We need a ring to hide the four cover screws on a robot joint, so that dirt doesn't collect round their heads. Heights are from the ledge that runs round the cover's crown. Below the ledge the cover is Ø118.3. Above it stands a neck, Ø115.7 at its foot and narrowing 0.7° a side, with a flat top at 6.2 mm and a 4.7 mm corner radius. In the middle of that top a disc of Ø85.8 rises to 6.9. The neck has a groove, 0.4 deep at its lower edge and 0.3 at its upper, with sloped flanks from 1.3 to 2.6 and its floor from 2.0 to 2.35. The screw heads are on a Ø100 circle and end at 5.85. A protective suit over it comes down to 7.7. The ring carries no load, but fitters must get it off with a flat blade and use it again. The air is damp, up to 40 °C. We make 3,000 a year.

The ring has to bridge the space between the ledge and the centre disc, stay under the suit and come off unharmed. I mould it in PC-ABS, which is tough enough to snap repeatedly.

The wall is 1.2 mm. The top's underside is at 6.3, 0.1 clear of the neck, so the ring ends at 7.5. Its outside continues the cover's taper. The inner edge, Ø86, slopes down to 6.9 to meet the disc flush.

A 0.5 mm bead inside the skirt drops into the groove. It overlaps the neck above the groove by 0.3 mm, so snapping on stretches the ring by 0.3 / 57.7 = 0.5%. The bead's lower flank is the gentler one, so the ring goes on more easily than it comes off, but both slope and neither locks. Two opposite notches in the lower edge, 3 wide and 1 high, take the blade.

The bead is low enough to be stripped off the mould's core, which saves a collapsing core.

The part in build123d (millimetres):

```python
"""Large trim ring, placed as on the joint: the cover's ledge, from which the brief gives heights, is at z = 70.5."""

import math
from build123d import *

COVER_DRAFT = 0.7
COVER_DISH = 0.6
TRIM_H = 7.5
TRIM_T = 1.2
TRIM_BEAD = 0.5
PRY_NOTCH = (3, 1)


class LARGE:
    """Joints 1 to 3. Radii, unless a name says otherwise."""
    name = "Large"
    rated, peak, momentary, speed = 108, 157, 284, 180  # the reducer's largest average, repeated and emergency torque, N m; degrees a second
    barrel, inner, port_r, port, blend = 60, 56, 58, 68, 6
    face, flange_t, mouth, top, crown = -78, 7, -59.5, 78, 6
    split_z, rim_z, dish = 32.5, 43, 43
    band_r, band_t, band_lap = 56.6, 2, 2
    bolts, bolt_d, bolt_l, pilot, pilot_h, pin_d, pin_l, throat = 49, 5, 20, 44, 5.5, 4, 12, 40
    lead_hole = 4.5  # a screw meets its thread 7.5 back, with 3 of its hexagon before the mouth
    port_boss = (10, 51.2)  # diameter, and its end's distance from the axis
    reducer, spline, teeth, rollers, roller_d = 55, 42.5, 32, 42.7, 5  # size 25 hat unit
    spline_z, spline_t, outer_z, hat_z, plate_z, floor_z = -68, 10, -57, -37, -34, -29
    case_screws, out_screws, screw_d, case_l, out_l, out_seat = 51, 38.5, 4, 35, 25, -75
    case_angles = [7.5 + 15 * k for k in range(24) if k % 3 != 1]  # 16 on 24 divisions: the gaps are room for the spanner
    front, rear, bearing_w, front_z, rear_z = (15, 21), (17.5, 23.5), 7, -76, -42  # 6806 and 6807
    seal_r, cam, collar, rotor_seat, tail, shaft_bore, tube, tube_bore = 22.5, 16.5, 19, 17, 15, 12, 11, 9.5
    stator, air_gap, stack_z, stack, winding, stator_rim = 42.5, 31.5, -22.5, 18, 5.5, 2.2
    seat, way_half, way_z = 46.5, 26, -16  # cable way beside the motor
    brake_turn, preload, disc, guides, ratchet, arm, pivot_x = 20, 41, 34, 24, 20, 32, -36
    clutch_t, clutch_newtons = 0.5, 100  # slips at 2.2 N m, 225 N m at the joint
    clip_groove, clip_t, encoder, plate_seal, pilot_seal = 14.3, 1.5, 22, 45.5, 43
    read_head, pole, head_r = "iC-MU200", 2, 18.4  # the master track's 32 pole pairs lie at 20.4
    posts, cover_r, cover_angles, cover_post = 47.5, 50, (45, 135), 63
    heat_w, bridge_y, bridge_pitch = 14, -1, 12  # the heat bar, and the three half bridges over it
    board, board_notch, stacker_y = 54.5, 38, -40
    inlets, outlets = [(-3, -21, 90), (18.5, -9, 0), (18.5, 5, 0)], [(22, -27, 90), (18.5, -16, 0), (18.5, -2, 0)]  # power, data, camera
    motor_plug, brake_plug, bus_amps, motor_amps, gauge = (5, 19), (2.5, 42, 0), 10, 9, "AWG16"
    bundle, motor_lead, brake_lead, inlet_leads, outlet_leads = 5.3, 76, 28, (47, 47, 46), (60, 50, 46)  # diameter and free lengths
    tube_flange, gap_w, flare, waist, tube_wall = 54.3, 12.5, 55.5, 43.5, 4  # upper arm


UP = (Align.CENTER, Align.CENTER, Align.MIN)
CUT = Mode.SUBTRACT


def tan(degrees):
    return math.tan(math.radians(degrees))


def broken(corners):
    """An outline whose corners (r, z, chamfer) are broken where they give a chamfer."""
    points = []
    for before, corner, after in zip(corners[-1:] + corners[:-1], corners, corners[1:] + corners[:1]):
        here = Vector(corner[:2])
        ends = [here + (Vector(other[:2]) - here).normalized() * corner[2] for other in (before, after)] if corner[2:] else [here]
        points += [(end.X, end.Y) for end in ends]
    return points


def turned(corners, mode=Mode.ADD):
    with BuildSketch(Plane.XZ, mode=Mode.PRIVATE) as section:
        with BuildLine():
            Polyline(*broken(corners), close=True)
        make_face()
    revolve(section.sketch, Axis.Z, mode=mode)


def cover_side(s, z, inset):
    return s.barrel - inset - z * tan(COVER_DRAFT), z


def trim_bead(s, play):
    """The bead inside the trim ring, or with play its groove in the cover; both flanks slope, so that it can be prised off."""
    low, inset = s.top - TRIM_H + PRY_NOTCH[1] + 0.1, TRIM_T + TRIM_BEAD
    return [cover_side(s, low - play, TRIM_T - 0.1), cover_side(s, low + 1 - play, inset), cover_side(s, low + 1.2 + play / 2, inset), cover_side(s, low + 1.7 + play / 2, TRIM_T - 0.1)]


s = LARGE

seam = s.top - TRIM_H
with BuildPart() as trim:
    for inset, reach, mode in ((0, [(s.dish + 1.5, s.top), (s.dish, s.top - COVER_DISH)], Mode.ADD), (TRIM_T, [(s.dish, s.top - TRIM_T)], CUT)):
        with BuildSketch(Plane.XZ) as section:
            Polygon((s.dish, seam), cover_side(s, seam, inset), cover_side(s, s.top - inset, inset), *reach, align=None)
            fillet(section.vertices().group_by(Axis.Y)[-1].sort_by(Axis.X)[-1], s.crown - inset)
        revolve(axis=Axis.Z, mode=mode)
    turned(trim_bead(s, 0))
    with Locations((0, 0, seam)):
        Box(2 * s.barrel, *PRY_NOTCH, align=UP, mode=CUT)

result = trim.part
```
